A white outer skin is wanted for the straight part of a robot's two uprights, 4,000 pieces a year. It must go on from above without visible screws and also hold the edges of a separate inner skin.

Taking x from the robot's middle and y from the upright's mid-plane, in mm, the aluminium core's back face is at x = 237. Along it run two ears, 2 thick, that reach out to y = ±35. The inner skin has lips 2 thick at x = 235 to 237, from y = ±37.6 to ±42.6. The finished outer face lies at x = 245 and is 90 wide.

Below, a panel ends at z = 420; above, the head begins at z = 1,140. Indoors the temperature may vary by 20 K, and people lean on it and wipe it.

The section is the same over the whole length, so I extrude it in white ABS and saw it to 718.8 mm. The outer wall is 3 mm thick, with 2 mm rounds on its visible edges.

Two T-shaped hooks hold both skins to the core along their whole length. The inner arm of each slides behind the core's ear and overlaps it by 2.7 mm. The outer arm catches the inner skin's lip by the same amount. Play of 0.3 mm lets the long piece slide down by hand. Two ribs at y = ±14 to ±16 reach the core's back, so the face does not give when someone leans on it.

ABS grows about 1 mm more than aluminium over this length at 20 K (719 mm x 67 x 10⁻⁶ x 20). The piece therefore ends 1.2 mm below the head. The hooks leave it free to slide, so a bead of silicone fixes it to the core, at the foot only: it stays up when the panel below is taken off, and grows upward into the gap.

The model, in FreeCAD:

```python
"""Outer cladding."""

import FreeCAD as App
import Part
from FreeCAD import Vector

WALL = 3  # extruded ABS
HALF_WIDTH = 245  # over the white sides
FLARE_TOP = 420
ARCH_DEPTH = 90
HEAD_SEAM = 1140
CORE_X = 217
CORE_T = 20
CORE_W = 60
CORE_EAR = 5
CORE_EAR_T = 2


def mirrored(*corners):
    """The corners of the half behind the mid-plane, and their mirror images."""
    return [*corners, *[(x, -y) for x, y in reversed(corners)]]


CLAD_PLAY, CLAD_BOTTOM, CLAD_TOP = 0.3, FLARE_TOP, HEAD_SEAM - 1.2  # the claddings grow more than the cores


def outer_cladding_section():
    """Its two hooks slide down behind the core's ears, and carry the inner cladding's lips."""
    inside, back, stem = HALF_WIDTH - WALL, CORE_X + CORE_T, CORE_W / 2 + CORE_EAR + CLAD_PLAY
    hook = back - CORE_EAR_T - CLAD_PLAY
    corners = mirrored((inside, 14), (back, 14), (back, 16), (inside, 16), (inside, stem), (hook, stem),
                       (hook, stem - 3), (hook - 2, stem - 3), (hook - 2, stem + 5), (hook, stem + 5),
                       (hook, stem + 2), (inside, stem + 2), (inside, ARCH_DEPTH / 2), (HALF_WIDTH, ARCH_DEPTH / 2))
    points = [Vector(x, y, CLAD_BOTTOM) for x, y in corners]
    return Part.Face(Part.makePolygon(points + points[:1]))


cladding = outer_cladding_section().extrude(Vector(0, 0, CLAD_TOP - CLAD_BOTTOM))

# the two upright outer edges
outer_edges = [e for e in cladding.Edges
               if abs(e.CenterOfMass.x - HALF_WIDTH) < 0.01 and abs(abs(e.CenterOfMass.y) - ARCH_DEPTH / 2) < 0.01]
cladding = cladding.makeFillet(2, outer_edges)

result = cladding
Part.show(result)
```
